A cargo multirotor's arms fold for transport, each about one upright pin. Design that pin.

Measured down from the top face of the upper ear:
- ears from 0 to 8 and from 48 to 56, each with a reamed hole of 8;
- two steel-backed plain bushes of bore 8 in the arm's knuckle, centred at 13.4 and 42.7.

The arm turns on the pin by hand, a few times a day. In flight a latch clamps the joint, but the pin must hold the full 73 N m of arm bending by itself if the clamped faces carry nothing. It must not work out under vibration, and it must come out with hand tools so that an arm can be changed. It lives outdoors, and every gram counts. 240 a year.

The bending decides the steel. The ears react 73,000 / 48 = 1,520 N, 9.4 mm from the bush centres, so the pin sees about 14 N m. With 7.96 outside and a 5 mm bore its section modulus is 42 mm³, and the stress is about 340 MPa. Stainless 420, hardened to 45 HRC, carries that with a wide margin and resists the weather.

The bore runs right through and saves about 9 g. A solid pin would only bring the stress down to about 290 MPa.

The pin is turned, hardened and then ground, because the bushes run on it. At 7.96 it slides into holes of 8 by hand. A head, 12 across and 2 thick, rests on the upper ear. Just below the lower ear a groove, 7 across and 1.1 wide, takes a standard E-clip that pulls off with pliers. The tip is tapered to find the second ear.

The model, in FreeCAD:

```python
"""Hinge pin."""

import FreeCAD as App
import Part
from FreeCAD import Vector

ROOT_H = 56
PIN_D = 8
PIN_PLAY, PIN_BORE, PIN_HEAD_D, PIN_HEAD, PIN_END = 0.04, 5, 12, 2, 3.5
PIN_GROOVE_D, PIN_GROOVE = 7, 1.1  # DIN 6799 7


def cylinder(d, z0, z1):
    """A cylinder about z, of diameter d, from z0 up to z1."""
    return Part.makeCylinder(d / 2, z1 - z0, Vector(0, 0, z0))


PIN_BOTTOM = -ROOT_H - PIN_END
PIN_GROOVE_Z = -ROOT_H - PIN_GROOVE

tip = Part.makeCone((PIN_D - 1) / 2, (PIN_D - PIN_PLAY) / 2, 0.5, Vector(0, 0, PIN_BOTTOM))
shank = cylinder(PIN_D - PIN_PLAY, PIN_BOTTOM + 0.5, 0)
head = cylinder(PIN_HEAD_D, 0, PIN_HEAD)
pin = tip.multiFuse([shank, head]).removeSplitter()
pin = pin.cut(cylinder(PIN_BORE, PIN_BOTTOM - 1, PIN_HEAD + 1))

groove = cylinder(2 * PIN_D, PIN_GROOVE_Z, PIN_GROOVE_Z + PIN_GROOVE)
groove = groove.cut(cylinder(PIN_GROOVE_D, PIN_GROOVE_Z - 1, PIN_GROOVE_Z + PIN_GROOVE + 1))
pin = pin.cut(groove)

result = pin
Part.show(result)
```
